- Balances the orbiting scroll of a vacuum pump, from a place on the crankshaft close behind the crank.
- Required: 18 to 19.5 kg·mm, directly opposite the crank, centred about 23 mm behind the shaft's collar.
- Datum: the rear face of that collar. From there the journal is 39.94 mm in diameter and 54.5 mm long.
- A parallel key 12 mm wide stands 3 mm out of the journal, on the side opposite the crank.
- Room: fixed screw heads begin 47.5 mm behind the collar. On the weight's side a flexing metal tube comes to 49 mm from the axis.
- Speed 1,800 rpm, in warm air with some grease about.
- It must come off for repair. 4,000 a year.

A large moment in little room needs a dense metal. The same shape in aluminium would give only 7 kg·mm; cast iron gives about 18.7, and is the cheapest dense metal to cast. Sand casting suits so plain a block.

The form is a half disc of 47 mm radius round a hub of 25 mm radius. The half disc puts the mass opposite the crank, and on the crank's side only the hub remains. The length is 46 mm, faced at both ends, which leaves 1.5 mm before the screw heads. The sides have 1.2 degrees of draft, and the corners of half disc and hub 3 mm radii.

The 40 mm bore slides onto the journal. A keyway on the heavy side fixes the angle, so the weight cannot go on the wrong way round. At 1,800 rpm it pulls with 0.0187 × 188² = 660 N. An M6 set screw through the thin side of the hub keeps it against the collar and lets it come off.

CAD program (CadQuery, mm):

```python
"""Counterweight.

z = 0 is its rear end, 46 mm behind the collar's rear face; z runs toward the collar.
The crank is on the +y side, the half disc on the -y side.
"""

import cadquery as cq

STOCK = 2
WEIGHT = (40, 25, 47, 46, 12)
KEY_H, KEY_DEEP = {8: 7, 12: 8}, {8: 4, 12: 5}  # DIN 6885, by the key's width


def keyed_bore(bore, key, length):
    depth = bore / 2 + KEY_H[key] - KEY_DEEP[key] + 0.3
    keyway = cq.Workplane("XY").center(0, -depth / 2).rect(key, depth).extrude(length)
    return cq.Workplane("XY").circle(bore / 2).extrude(length).union(keyway)


def weight_blank(hub, lobe, length):
    profile = (
        cq.Sketch()
        .arc((-lobe, 0), (0, -lobe), (lobe, 0))
        .segment((hub, 0))
        .arc((0, hub), (-hub, 0))
        .close()
        .assemble()
        .vertices()
        .fillet(3)
    )
    return (
        cq.Workplane("XY", origin=(0, 0, -STOCK))
        .placeSketch(profile)
        .extrude(length + 2 * STOCK, taper=1.2)
    )


def weight(bore, hub, lobe, length, key):
    return (
        weight_blank(hub, lobe, length)
        .intersect(cq.Workplane("XY").circle(1.5 * lobe).extrude(length))
        .cut(keyed_bore(bore, key, length))
    )


# with the set screw's hole, on the crank's side
result = weight(*WEIGHT).cut(
    cq.Workplane("XZ", origin=(0, 0, WEIGHT[3] / 2)).circle(6 / 2).extrude(-30)
)
```
